A small welding carriage runs on four wheels over oily steel plate that can reach 60 °C. Design the tyre. It goes on an aluminium hub 40 mm in diameter and 24 mm wide, whose axis is 25 mm above the plate. A hold-down magnet and an overhanging load put up to 250 N on one wheel, and each wheel pulls with about 50 N, up to 100 N when the load is uneven. The wheel turns at 6 rpm, and the tyre must never creep on its hub, because the travel speed sets the weld size. 600 a year.

Grip and a steady rolling radius matter most here. The hub and the axle height leave a 5 mm layer of rubber, thin enough to keep the radius steady under 250 N.

I choose nitrile rubber because it stands oil and this temperature. It is moulded and vulcanised straight onto the hub. A stretched-on ring could creep, while the bond has π × 40 × 24 = 3,016 mm² to carry the pull. 100 N at the tread's 25 mm radius is 100 × 25 / 20 = 125 N at the bond, on average only 0.04 MPa. The tyre covers the hub's full 24 mm width to spread the load. Both outer edges are rounded by 1.5 mm, so they don't tear on spatter. The bore is plain, since the bond needs no grooves.

The model, in build123d:

```python
"""Tyre. Nitrile rubber, vulcanised on the hub."""

from build123d import *

WHEEL_D = 50
WHEEL_W = 24
HUB_D = 40


def outline(plane, corners):
    """A sketch through corners (u, v) or (u, v, radius)."""
    with BuildSketch(plane) as sketch:
        area = sum(a[0] * b[1] - a[1] * b[0] for a, b in zip(corners, corners[1:] + corners[:1]))
        Polygon(*[c[:2] for c in corners][::1 if area > 0 else -1], align=None)
        for u, v, radius in (c for c in corners if len(c) > 2):
            fillet(sketch.vertices().sort_by_distance((u, v, 0))[0], radius)
    return sketch.sketch


def turned(corners, mode=Mode.ADD):
    """Revolves corners (radius, z) about z."""
    revolve(outline(Plane.XZ, corners), Axis.Z, mode=mode)


corners = [(HUB_D / 2, 0), (WHEEL_D / 2, 0, 1.5), (WHEEL_D / 2, WHEEL_W, 1.5), (HUB_D / 2, WHEEL_W)]

with BuildPart() as part:
    turned(corners)

result = part.part
```
